A robot's battery pack needs a seat in its acrylic box.

- The pack is 135 long, 45 wide and 23 thick, with round long edges. It weighs 330 g.
- It lies lengthwise in a channel on the box's floor. One side of the channel is a strip 8 high; the other is a row of motor tags, 43 mm away and 26 above the floor.
- The lid closes 51 above the floor.
- Circuit boards above the strip end 3 mm short of the channel.
- The pack must lift straight up by hand, without tools, and not shift when the robot turns.
- Its flat side carries a piece of hook-and-loop tape, 60 x 20 and 2 thick with both halves.
- One robot will be built.

The pack is 45 wide and the channel 43, so flat it would reach under the tags and could not lift straight up. On edge it would fit but need holding on both sides. Leaning at 45 degrees it takes (45 - 23) x cos 45° + 23 = 38.6 mm. That leaves about 4 mm to the tags, and nothing overhangs it on the way out.

The rest is therefore a plain wedge with two 20 mm sides, one on the floor and one towards the strip. Its sloping face is 28 mm wide and takes the 20 mm tape. It is 60 long, as the tape is. The pack's own weight presses it onto the slope and its lower edge stands on the floor, so the tape only has to stop it sliding.

I saw it from triangular acrylic bar, which needs no other work and cements to the floor.

CAD program (CadQuery, mm):

```python
"""Battery rest."""

import math
import cadquery as cq

PACK_LEAN = 45  # on its right edge, so that it lifts straight out between the boards and the motors' tags
REST_H, REST_L = 20, 60  # the wedge that the pack leans on
LEAN_SIN, LEAN_COS = math.sin(math.radians(PACK_LEAN)), math.cos(math.radians(PACK_LEAN))
REST_W = REST_H * LEAN_COS / LEAN_SIN

result = (
    cq.Workplane("XZ")
    .polyline([(0, 0), (REST_W, 0), (0, REST_H)])
    .close()
    .extrude(REST_L / 2, both=True)
)
```
